Under each wing of an unmanned aircraft, a beam joins the wing to a front and a rear boom tube and houses two speed controllers. Here y is aft from mid-length and z is up from the beam's axis.
- Wing fittings come down from above at y = -55 and 140, in pairs 19.4 mm each side of the middle. Their shoulders seat at z = 25. Below that, a lug 8 mm thick and 20 mm wide reaches 16 mm down, with a sideways M5 thread at z = 16.5.
- A connector, 60 × 18 mm, enters from above at y = 18, its length along y, with M3 screws 38 mm ahead and behind.
- The controllers are 30 × 104 mm with their ends and 20 mm high, centred at y = ±118, and come out downwards on cooling plates. Each plate has four M3 screws, 15 mm each side of the middle: the front plate's at y = -180 and -55, the rear plate's at y = -22 and 180.
- Boom joints plug 60 mm into each end, at y = ±245.
- Rotor thrust: 150 N at y = ±705. Hard landing: 580 N at y = ±444.
- 120 a year.

The hard landing governs: 580 N × 379 mm = 220 N·m at y = -65, the front edge of the front lugs. Square aluminium tube of 50 × 50 × 1.5 mm gives flat seats for fittings and plates and room for the controllers inside. It is stock, sawn to 490 mm, so the work left is milling and drilling.

Two windows of 34 × 108 mm in the underside let the controllers in. They stay 8 mm clear of each side, so the corners remain whole. Where a window and the lug slots overlap, the section modulus is about 2,400 mm³, and 220,000 / 2,400 gives 91 MPa, well under yield.

The lugs enter four slots in the top, close to the side walls. One M5 hole beside each, at z = 16.5, lets a screw pull lug and wall together, with no nut to reach. The 1.5 mm wall is too thin for M3 threads, so the holes for plates and connector are countersunk for flush rivet nuts.

The model, in build123d:

```python
"""Beam."""

from build123d import *

ROOM = 0.2
MAIN_Y = -55
REAR_Y = 140
MATE_EAR = 38
MIXED_PLUG = (60, 18, 3.5)
EAR = 8
ESC_W = 30
ESC_L = 88
BEAM = 50
BEAM_WALL = 1.5
BEAM_R = 2
BEAM_Y = 245
ESC_Y = 118
HEAT_PLATES = {"Front": (-235, -47), "Rear": (-33, 212)}
HEAT_SCREW_X = 15
HEAT_SCREW_YS = {"Front": (-180, -55), "Rear": (-22, 180)}
BOOM_PLUG_Y = 18
HARDPOINT_T = 8
HARDPOINT_LUG = (20, 16)
BOOM_BOLT_Z = 16.5
BOOM_BOLT_HOLE = 5.3
HARDPOINT_X = BEAM / 2 - BEAM_WALL - 0.1 - HARDPOINT_T / 2
RIVET_NUT = (5, 7, 6.5, 6)


def rounded(corners, radius):
    face = Face(Wire.make_polygon(corners))
    return face.fillet_2d(radius, face.vertices())


def window(x0, x1, y0, y1, radius):
    return rounded([(x0, y0), (x1, y0), (x1, y1), (x0, y1)], radius)


def disc(d, x=0, y=0):
    return Face(Wire.make_circle(d / 2, Plane((x, y, 0))))


def pad(sketch, start, end, plane=Plane.XY, mode=Mode.ADD):
    """Extrudes a sketch, or several, from one distance off a plane to another."""
    extrude([plane.offset(start) * face for face in (sketch if isinstance(sketch, list) else [sketch])], end - start, dir=plane.z_dir, mode=mode)


def pocket(sketch, start, end, plane=Plane.XY):
    pad(sketch, start, end, plane, Mode.SUBTRACT)


HANDS = (1, -1)  # port, starboard


def heat_screws(name):
    return [(hand * HEAT_SCREW_X, y) for y in HEAT_SCREW_YS[name] for hand in HANDS]


def esc_windows():
    return [window(-ESC_W / 2 - 2, ESC_W / 2 + 2, y - ESC_L / 2 - EAR - 2, y + ESC_L / 2 + EAR + 2, 4) for y in (-ESC_Y, ESC_Y)]


def mate_outline(room=0.0, flange=False):
    """The body of a blind-mate connector, or its flange; its length lies along X."""
    x, y, radius = (MATE_EAR + 6, MIXED_PLUG[1] / 2 + 2, 5) if flange else (MIXED_PLUG[0] / 2, MIXED_PLUG[1] / 2, MIXED_PLUG[2])
    return window(-x - room, x + room, -y - room, y + room, radius)


def boom_plug_window(room=ROOM, flange=False):
    return Pos(0, BOOM_PLUG_Y) * Rot(0, 0, 90) * mate_outline(room, flange)


BOOM_PLUG_SCREWS = [(0, BOOM_PLUG_Y + s * MATE_EAR) for s in HANDS]


def lug_slots():
    """In the beam's top, against its side walls; their round corners pilot the hardpoints' lugs."""
    wide, long = HARDPOINT_T / 2 + ROOM, HARDPOINT_LUG[0] / 2 + 1.3
    return [Pos(s * HARDPOINT_X, y) * window(-wide, wide, -long, long, 2.1) for y in (MAIN_Y, REAR_Y) for s in HANDS]


BOOM_BOLTS = [(y, BOOM_BOLT_Z) for y in (MAIN_Y, REAR_Y)]  # through each side wall

half = BEAM / 2
with BuildPart() as beam:
    with BuildSketch(Plane.XZ):
        RectangleRounded(BEAM, BEAM, BEAM_R)
        RectangleRounded(BEAM - 2 * BEAM_WALL, BEAM - 2 * BEAM_WALL, BEAM_R - BEAM_WALL, mode=Mode.SUBTRACT)
    extrude(amount=BEAM_Y, both=True)
    pocket(esc_windows(), -half, 0)
    pocket([boom_plug_window(), *lug_slots()], half - BEAM_WALL - 0.7, half)
    with Locations([Pos(*at, -half) * Rot(180, 0, 0) for name in HEAT_PLATES for at in heat_screws(name)] + [Pos(*at, half) for at in BOOM_PLUG_SCREWS]):
        CounterSinkHole(RIVET_NUT[0] / 2, RIVET_NUT[3] / 2, 2 * BEAM_WALL, 90)
    pocket([disc(BOOM_BOLT_HOLE, *at) for at in BOOM_BOLTS], -half, half, Plane.YZ)

result = beam.part
```
